This arm carries the camera's pitch joint from the roll shaft behind the camera. Datum: where the yaw and roll axes cross; x right, y back, z up, in mm.

- Roll shaft along y: 4 mm, with a flat, a notch at y = 17.5 and its tip at 14.7. The arm stops on a bearing ring at y = 20; a fixed face stands at y = 21.
- Pitch axis along x at y = −10.5, z = 0. The drive's board lies on x = −33.8, 19.6 wide and reaching 22.6 behind the axis. Its face toward the arm carries an angle sensor round the shaft, 11 wide and 2.1 high, and two ribbon sockets at y = 4.6, z = ±6.6, 1 high. M1.6 screws at y = −0.5, z = ±7.2, through 3.07 mm posts, and at y = 9.7, z = ±7.4.
- Pitch bearing 9 × 4, flange seat at x = −24.1. The tray's 9 mm hub turns from x = −23.1 to −16.9, with three turns of ribbon round it. Its set screw, at x = −18.4, is tightened from below.
- The ribbon from the roll joint must reach the board, with a 25 long fold.
- Right of x = −16 the camera sweeps 24.7 round the pitch axis, or 25.0 with its 0.3 play in the tray taken up. From x = 11.6 to 18.4 the ears of tray and bracket sweep 28.8.
- Stops: roll ±34°, pitch 46° up and 131° down. Their lugs are 3.2 wide. The roll lug stands on the fixed face, right of the shaft, 6.4 to 8.3 from the axis, and reaches y = 19. The pitch lug stands on the tray's cheek at x = −16.9, in front of the axis when the camera is level, out to 7.6 from it, and reaches x = −19.2.
- 20,000 a year.

The camera's sweep reaches y = 14.2 and a fixed face stands at 21, so the arm has to pass between them. It is a curved band, 5.5 mm thick, with about 0.5 mm to the camera's corner in front and 0.8 mm to the fixed face behind. The round end at the roll shaft is thicker, from y = 14.6 to 20.6, and leaves 0.4 mm on each side. A camera that sits 0.3 mm off centre in its tray reaches y = 14.5, which leaves only 0.1 mm in front of that end and 0.2 mm in front of the band. The spread of a die casting and its paint can use that up, so as drawn the camera may rub. The front of both must be milled to y = 14.8 right of x = −16, which also takes off the flash on the parting line. That leaves 0.3 mm to the camera, 0.2 mm at the shaft's tip, and walls of at least 1 mm.

A380 die casting with three slides forms the band, the pitch flange and both round ends in one piece. The flange, seats and hub are machined after casting.

The band is hollow and open underneath, with walls of 1.1 mm. This channel holds the ribbon and its fold. The band deepens from 10 to 15 mm toward the roll shaft.

At the pitch end a chamber of 13.8 mm leaves 2.4 mm round the tray's hub for the ribbon's turns. At the roll end a D-bore 5.3 mm long takes the shaft, with a set screw leaning 45°. Arcs 2 to 2.3 mm deep in the mouths of both chambers form the stops.

The model, in build123d:

```python
"""Roll arm."""

from functools import cache
from math import copysign
from build123d import *

EAR_TOP = 27.2  # the bracket's ears, from the tray's middle
AXIS_Z = EAR_TOP  # roll and pitch axes
PITCH_Y = -10.5
HEADROOM = 2.5  # added to the yaw arm, so that tray and camera clear the lower plate on the roll stop
PITCH_X, ROLL_Y, YAW_Z = -35, 27.7, AXIS_Z + 46.2 + HEADROOM  # the motor's side of each driver board
ROLL_RANGE = 33
PITCH_UP = 45
PITCH_DOWN = 130
OVERRUN = 1  # the stops stand so far past the commanded range; the upper pitch stop too, which keeps the camera off the yaw cover
WALL, DRAFT, LONG_DRAFT, CORE_DRAFT = 1.2, 1.5, 1, 3
STOCK = 0.3  # left on the faces that are machined
CORNER, FLOOR_ROUND = 0.8, 0.5  # inside the castings
CROWN, SEAM = 0.5, 0.3  # rounds of their outer edges, and of those that run beside another piece
LEAD_IN = 0.3
M16, M2, M25, M3 = 1.6, 2, 2.5, 3
CLEAR = {M16: 1.8, M2: 2.2, M25: 2.7, M3: 3.4}
HEAD_SEAT = 3.5  # counterbore for an ISO 7045 M1.6 head
POST_SEAT = 3.1
SEAT_DEPTH = 1
HUB_D = 9
HUB_CORE = 2.9
HUB_FLAT = 1.55
HUB_NOSE_D = 5.6
HUB_NOSE = 0.3
SET_SCREW_D = M25
ACCESS_D = 3
OUTPUT_D, OUTPUT_W, OUTPUT_FLANGE_D, OUTPUT_FLANGE_T, OUTPUT_RING_D, OUTPUT_SHIELD_D = OUTPUT_BEARING = 9, 4, 10.3, 1, 5.2, 7.9  # F684ZZ, 225 N static
OUTPUT_SEAT = 9.02
BEARING_WALL = 2.6
PAD_D = 10.6
SHAFT_D = 4
BOARD_R, BOARD_L, BOARD_T, BOARD_CORNER = 9.8, 22.6, 1.2, 2
POSTS, TAIL_SCREWS = [(10, 7.2), (10, -7.2)], [(20.2, 7.4), (20.2, -7.4)]
BOSS_R = 2.2
RIBBON_WAY = 5.4
SLOT_X = 6.3
SLOT_W = 2
PLATE_T = 2
YAW_BOARD_T = 1
CUP_COVER_H = 9.5
ARM_DEPTH = 6.7
BEAM_GAP = 1
EYE_COLLAR = 1.4
EYE_SCREW_TURN = 45
FLANGE_FACE, ARM_FLANGE_T, BARREL_D, BARREL_END = PITCH_X + BOARD_T, 2.8, 18, -17.2
BARREL_BLEND = 0.65
BAND_H, BAND_IN_X, BAND_FRONT, BAND_BACK, BAND_BEND = 10, -25.5, 14.7, 20.2, 9.7
BAND_START, BAND_STRAIGHT = (-32, 11), -13
FLARE_FROM, FLARE_TO, FLARE_H = -24, -6, 15  # the band deepens toward the root
ARM_ROOM, SPOT_DEPTH, CHAMBER_D, CHAMBER_DEPTH, SENSOR_ROOM_D = 1.6, 0.5, 13.8, 6.9, 15.6
ROOT_D, ROOT_BACK, ROOT_SCREW_Y, ROOT_SCREW_LEAN = 20, 20.6, 17.5, -45  # the set screw leans into the quarter that the ribbon leaves free
CHANNEL_FROM, CHANNEL_TO, CHANNEL_WALL, CHANNEL_TOP, PASSAGE_TO = 2, -10.5, 1.1, 1.6, -5  # the ribbon's channel in the arm
WINDOW_X, WINDOW_L, WINDOW_FLOOR, PASSAGE_FLOOR = 15, 4, -5.5, -4.3
RECESS_R, ROLL_RECESS_R, RECESS_DEPTH = 8, 8.7, 2.3  # the arcs of the pitch and roll stops
LUG_W = 3.2
TRAY_X, TRAY_Y = 15, -2.5
CHEEK_X = -31.9
CHEEK_T = 2.2
PITCH_END = Plane((PITCH_X, PITCH_Y, 0), x_dir=(0, 1, 0), z_dir=(-1, 0, 0)).location
ROOT_END = Plane((0, ROOT_BACK, 0), x_dir=(0, 0, 1), z_dir=(0, 1, 0)).location
HUB_Z = TRAY_Y - PITCH_Y
CHEEK = Plane((CHEEK_X, 0, HUB_Z), x_dir=(0, 0, 1), z_dir=(-1, 0, 0)).location
FLIP = Rot(180, 0, 0)
PLATE_TOP = YAW_Z - YAW_BOARD_T
PLATE_BOTTOM = PLATE_TOP - PLATE_T
BEAM_TOP = PLATE_BOTTOM - BEAM_GAP - AXIS_Z
EYE = Plane((BEAM_TOP, 0, -ROLL_Y), x_dir=(0, 0, 1), z_dir=(1, 0, 0)).location  # on the yaw arm; x runs back along the beam
EYE_FOOT = BEAM_GAP - CUP_COVER_H + BEARING_WALL + OUTPUT_FLANGE_T  # the eye's nose, from the beam's top
BARREL_MOUTH = Plane((BARREL_END, PITCH_Y, 0), x_dir=(0, -1, 0), z_dir=(1, 0, 0)).location  # on the roll arm; x points forward, y down
BULKHEAD = PITCH_X - BARREL_END + CHAMBER_DEPTH  # its face toward the tray, in the pitch joint's frame
HUB_L = TRAY_X + CHEEK_X - BARREL_END + CHAMBER_DEPTH - OUTPUT_FLANGE_T  # the tray's hub
ROOT_NOSE = ROLL_Y - ARM_DEPTH - OUTPUT_FLANGE_T - ROOT_BACK  # the roll arm's hub, from the root's face
ROOT_SCREW = Pos(0, ROOT_SCREW_Y) * Rot(0, ROOT_SCREW_LEAN, 0)  # on the roll arm; z points out along the set screw
FLATS = [Rot(0, 0, EYE_SCREW_TURN - 180), Rot(0, 0, 180 + ROOT_SCREW_LEAN), Rot(0, 0, -90)]  # each shaft's flat faces its set screw
HUBS = {  # the mouth of each hub's bore in its link, and the bore's length
    "yaw": (EYE * Pos(0, 0, EYE_COLLAR) * FLATS[0], EYE_COLLAR - EYE_FOOT),
    "roll": (ROOT_END * Pos(0, 0, ROOT_NOSE) * FLATS[1], ROOT_BACK + ROOT_NOSE - BAND_FRONT),
    "pitch": (CHEEK * Pos(0, 0, HUB_L) * Rot(0, 0, 180) * FLATS[2], HUB_L + CHEEK_T),
}
UP, DOWN = (Align.CENTER, Align.CENTER, Align.MIN), (Align.CENTER, Align.CENTER, Align.MAX)
FROM_AXIS = (Align.MIN, Align.CENTER)


def drafted(outline, foot, top, lean=DRAFT):
    """The outline raised or sunk from z = foot to z = top, its walls leaning in by lean degrees."""
    with BuildPart() as prism:
        extrude(outline, amount=abs(top - foot), dir=(0, 0, 1))
        if lean:
            draft([face for face in prism.faces() if abs(face.normal_at().Z) < 0.5], Plane.XY, lean)
    return Pos(0, 0, foot) * (prism.part if top > foot else prism.part.mirror(Plane.XY))


def crowned(outline, foot, top, radius=CROWN, lean=DRAFT):
    """The drafted outline, rounded where its walls meet its top."""
    with BuildPart() as body:
        add(drafted(outline, foot, top, lean))
        fillet(body.edges().group_by(Axis.Z)[-1 if top > foot else 0], radius)
    return body.part


def cored(outline, mouth, floor, lean=CORE_DRAFT):
    """A pocket's core."""
    return crowned(outline, mouth, floor, FLOOR_ROUND, lean)


def both_ways(outline, half):
    """The outline drafted up and down from a parting at z = 0."""
    return drafted(outline, 0, half, LONG_DRAFT) + drafted(outline, 0, -half, LONG_DRAFT)


def corners(sketch):
    """The vertices at which an outline kinks."""
    found = []
    for vertex in sketch.vertices():
        ways = [edge.tangent_at(end) for edge in sketch.edges() for end in (0, 1) if (edge.position_at(end) - Vector(vertex)).length < 1e-4]
        if len(ways) == 2 and abs(ways[0].dot(ways[1])) < 0.999:
            found.append(vertex)
    return found


def disc(d):
    with BuildSketch() as sketch:
        Circle(d / 2)
    return sketch.sketch


def panel(x0, x1, width, corner=0, y=0):
    with BuildSketch() as sketch:
        with Locations((x0, y)):
            Rectangle(x1 - x0, width, align=FROM_AXIS)
        if corner:
            fillet(sketch.vertices(), corner)
    return sketch.sketch


def tab(radius, length, corner):
    """Round about the axis, with a tail along x."""
    with BuildSketch() as sketch:
        Circle(radius)
        Rectangle(length, 2 * radius, align=FROM_AXIS)
        if corner:
            fillet(sketch.vertices().group_by(Axis.X)[-1], corner)
    return sketch.sketch


def lobes(side, corner, radius):
    """Screw bosses that run into the side wall, or into a corner."""
    with BuildSketch() as sketch:
        for x, y in side:
            with Locations((x, y + copysign(radius, y))):
                SlotCenterToCenter(2 * radius, 2 * radius, rotation=90)
        for x, y in corner:
            with Locations((x + copysign(radius, x), y + copysign(radius, y))):
                RectangleRounded(4 * radius, 4 * radius, radius)
    return sketch.sketch


def room(outline, bosses, corner=CORNER):
    """A cored pocket round its bosses."""
    with BuildSketch() as sketch:
        add(outline)
        add(bosses, mode=Mode.SUBTRACT)
        fillet(corners(sketch), corner)
    return sketch.sketch


def turned(*points):
    """A solid of revolution about z through (diameter, z) points."""
    with BuildPart() as part:
        with BuildSketch(Plane.XZ):
            with BuildLine():
                Polyline(*[(d / 2, z) for d, z in points], close=True)
            make_face()
        revolve(axis=Axis.Z)
    return part.part


@cache
def seat(d, depth):
    """A bore down from z = 0 with a lead-in chamfer."""
    return turned((0, 0), (d + 2 * LEAD_IN, 0), (d, -LEAD_IN), (d, -depth), (0, -depth))


def flatted(flat):
    """The shaft's section, with its flat toward -x."""
    with BuildSketch() as sketch:
        Circle(SHAFT_D / 2)
        with Locations((-flat, 0)):
            Rectangle(SHAFT_D, SHAFT_D, align=(Align.MAX, Align.CENTER), mode=Mode.SUBTRACT)
    return sketch.sketch


def hub_bore(joint):
    """The broached bore of a link's hub, with its lead-in."""
    place, length = HUBS[joint]
    mouth = SHAFT_D + 2 * LEAD_IN
    with BuildPart() as part:
        extrude(flatted(HUB_FLAT), amount=length + 1, dir=(0, 0, -1))
        add(turned((0, 0), (mouth, 0), (0, -mouth / 2)))
    return place * part.part


def output_seat():
    """The seat of an output bearing, whose flange lies on z = 0."""
    with BuildPart() as part:
        Cylinder(PAD_D / 2 + 0.1, 1, align=UP)
        add(seat(OUTPUT_SEAT, BEARING_WALL + STOCK))
    return part.part


def ribbon_slot(x=SLOT_X, width=SLOT_W):
    with BuildSketch() as sketch:
        with Locations((x, 0)):
            SlotOverall(RIBBON_WAY, width, rotation=90)
    return sketch.sketch


def stop_arc(radius, middle, swing, half_width):
    """What a stop of that half width sweeps, swing degrees to each side of middle."""
    with BuildSketch() as sketch:
        with BuildLine():
            rim = [Vector(3 * radius, 0).rotate(Axis.Z, middle + k * swing / 2) for k in range(-2, 3)]
            Polyline((0, 0), *rim, close=True)
        make_face()
        for side in (-1, 1):
            Rectangle(3 * radius, 2 * half_width, rotation=middle + side * swing, align=FROM_AXIS)
        Circle(radius, mode=Mode.INTERSECT)
    return sketch.sketch


def board_room():
    return room(tab(BOARD_R - WALL, BOARD_L - WALL, 0), lobes(POSTS, TAIL_SCREWS, BOSS_R))


def band(inset):
    """The roll arm in plan, from the pitch flange to the root, drawn in by inset."""
    run, rise = BAND_STRAIGHT - BAND_START[0], BAND_BACK - BAND_START[1]
    radius = (run**2 + rise**2) / (2 * rise)
    with BuildSketch() as sketch:
        with Locations((BAND_STRAIGHT, BAND_BACK - radius)):
            Circle(radius - inset)
        add(panel(BAND_STRAIGHT, 0, 2 * (BAND_BACK - inset)))
        add(panel(BAND_START[0], 0, 2 * BAND_BACK, y=BAND_BACK + PITCH_Y + CHAMBER_D / 2), mode=Mode.INTERSECT)
        with Locations((BAND_IN_X - inset, BAND_FRONT + inset)):
            RectangleRounded(60, 60, BAND_BEND + inset, align=(Align.MIN, Align.MAX), mode=Mode.SUBTRACT)
    return sketch.sketch


def chamber(depth, recess):
    """The room in which a ribbon winds round a hub, with the arc for the stop at its mouth."""
    with BuildPart() as part:
        add(cored(disc(CHAMBER_D), 0, -depth, 2))
        add(drafted(recess, 0, -RECESS_DEPTH, 0))
    return part.part


@cache
def cast_roll_arm():
    flange_in = FLANGE_FACE + ARM_FLANGE_T
    with BuildPart() as flange:
        add(PITCH_END * drafted(tab(BOARD_R, BOARD_L + 1, BOARD_CORNER + 1), STOCK - BOARD_T, -BOARD_T - 2 * ARM_FLANGE_T, 0))
        add(both_ways(panel(PITCH_X - 1, flange_in, 60, y=PITCH_Y + BOARD_L - 30), BOARD_R + 1), mode=Mode.INTERSECT)
    with BuildPart() as root:
        add(ROOT_END * drafted(disc(ROOT_D), STOCK, -ROOT_D / 2, 0))
        add(both_ways(panel(-ROOT_D, ROOT_D, ROOT_D, y=BAND_FRONT - 0.1 + ROOT_D / 2), ROOT_D), mode=Mode.INTERSECT)
    with BuildSketch() as channel:
        add(band(CHANNEL_WALL))
        add(panel(flange_in + 0.6, CHANNEL_TO, 40, y=CHANNEL_FROM + 20), mode=Mode.INTERSECT)
        fillet(corners(channel), CORNER)
    with BuildPart() as arm:
        with BuildSketch(Plane.XZ):
            half = [(PITCH_X, BAND_H / 2), (FLARE_FROM, BAND_H / 2), (FLARE_TO, FLARE_H / 2), (0, FLARE_H / 2)]
            Polygon(*[(x, -z) for x, z in half], *reversed(half), align=None)
        extrude(amount=2 * BAND_BACK, both=True)
        add(both_ways(band(0), FLARE_H), mode=Mode.INTERSECT)
    foot, collar = flange_in - 0.2 - BARREL_END, 2 * BOARD_R - 0.2
    with BuildPart() as barrel:
        add(turned((0, 0), (BARREL_D, 0), (BARREL_D, foot), (collar, foot), (collar, foot - 1), (0, foot - 1)))
        for z, radius in ((0, SEAM), (foot, BARREL_BLEND)):
            fillet(barrel.edges().filter_by(GeomType.CIRCLE).sort_by_distance((BARREL_D / 2, 0, z))[0], radius)
    pitch_arc = stop_arc(RECESS_R, (PITCH_DOWN - PITCH_UP) / 2, (PITCH_DOWN + PITCH_UP) / 2 + OVERRUN, LUG_W / 2)
    roll_arc = stop_arc(ROLL_RECESS_R, 90, ROLL_RANGE + OVERRUN, LUG_W / 2)
    depth = ROOT_BACK + STOCK - BAND_FRONT - WALL
    with BuildPart() as part:
        add([flange.part, root.part, arm.part, BARREL_MOUTH * barrel.part])
        add(cored(channel.sketch, -FLARE_H / 2, CHANNEL_TOP), mode=Mode.SUBTRACT)
        add(PITCH_END * drafted(board_room(), STOCK - BOARD_T, -BOARD_T - ARM_ROOM + 0.1, CORE_DRAFT), mode=Mode.SUBTRACT)
        add(PITCH_END * cored(disc(SENSOR_ROOM_D), -BOARD_T, BULKHEAD + BEARING_WALL, 2), mode=Mode.SUBTRACT)
        add(BARREL_MOUTH * chamber(CHAMBER_DEPTH, pitch_arc), mode=Mode.SUBTRACT)
        add(PITCH_END * drafted(disc(PAD_D), BULKHEAD, BULKHEAD - STOCK))
        add(ROOT_END * Pos(0, 0, STOCK) * chamber(depth, roll_arc), mode=Mode.SUBTRACT)
        add(ROOT_END * drafted(disc(HUB_D), STOCK - depth, ROOT_NOSE - HUB_NOSE, 2))
        add(ROOT_END * drafted(disc(HUB_NOSE_D), ROOT_NOSE - HUB_NOSE, ROOT_NOSE + STOCK))
        add(ROOT_END * cored(disc(HUB_CORE), ROOT_NOSE + STOCK, STOCK - depth), mode=Mode.SUBTRACT)
    return part.part


def arm_window():
    return panel(WINDOW_X - WINDOW_L / 2, WINDOW_X + WINDOW_L / 2, RIBBON_WAY, 1.1)


def root_passage():
    return panel(-RIBBON_WAY / 2, RIBBON_WAY / 2, PASSAGE_TO - CHANNEL_TO + 2, 1.6, y=(PASSAGE_TO + CHANNEL_TO) / 2 - 1)


def key_notch():
    """In the underside of the barrel's mouth, for the tray's set screw."""
    with BuildSketch() as sketch:
        with Locations((0, BARREL_D / 2)):
            SlotOverall(BARREL_D / 2, ACCESS_D, rotation=90)
    return sketch.sketch


with BuildPart() as part:
    add(cast_roll_arm())
    with Locations(PITCH_END * Pos(0, 0, -BOARD_T)):
        Box(60, 60, 1, align=UP, mode=Mode.SUBTRACT)
        with Locations(*POSTS):
            Cylinder(POST_SEAT / 2, SEAT_DEPTH, align=DOWN, mode=Mode.SUBTRACT)
        with Locations(*POSTS, *TAIL_SCREWS):
            Cylinder(CLEAR[M16] / 2, ARM_FLANGE_T, align=DOWN, mode=Mode.SUBTRACT)
        with Locations(*[(x, y, SPOT_DEPTH - ARM_FLANGE_T) for x, y in POSTS + TAIL_SCREWS]):
            Cylinder(HEAD_SEAT / 2, 1, align=DOWN, mode=Mode.SUBTRACT)
    add(PITCH_END * Pos(0, 0, BULKHEAD) * FLIP * output_seat(), mode=Mode.SUBTRACT)
    add(PITCH_END * drafted(ribbon_slot(), -BOARD_T, BULKHEAD - 1, 0), mode=Mode.SUBTRACT)
    add(BARREL_MOUTH * drafted(key_notch(), 0, -ACCESS_D, 0), mode=Mode.SUBTRACT)
    add(PITCH_END * drafted(arm_window(), -BOARD_T, WINDOW_FLOOR, 0), mode=Mode.SUBTRACT)
    with Locations(ROOT_END):
        Box(30, 30, 1, align=UP, mode=Mode.SUBTRACT)
    with Locations(HUBS["roll"][0]):
        Cylinder(HUB_D / 2, 1, align=UP, mode=Mode.SUBTRACT)
    add(hub_bore("roll"), mode=Mode.SUBTRACT)
    add(ROOT_END * drafted(root_passage(), 0, PASSAGE_FLOOR, 0), mode=Mode.SUBTRACT)
    with Locations(ROOT_SCREW):
        Cylinder(SET_SCREW_D / 2, ROOT_D, align=UP, mode=Mode.SUBTRACT)
    with Locations(ROOT_SCREW * Pos(0, 0, HUB_D / 2 + 0.5)):
        Cylinder(ACCESS_D / 2, ROOT_D, align=UP, mode=Mode.SUBTRACT)

result = part.part
```
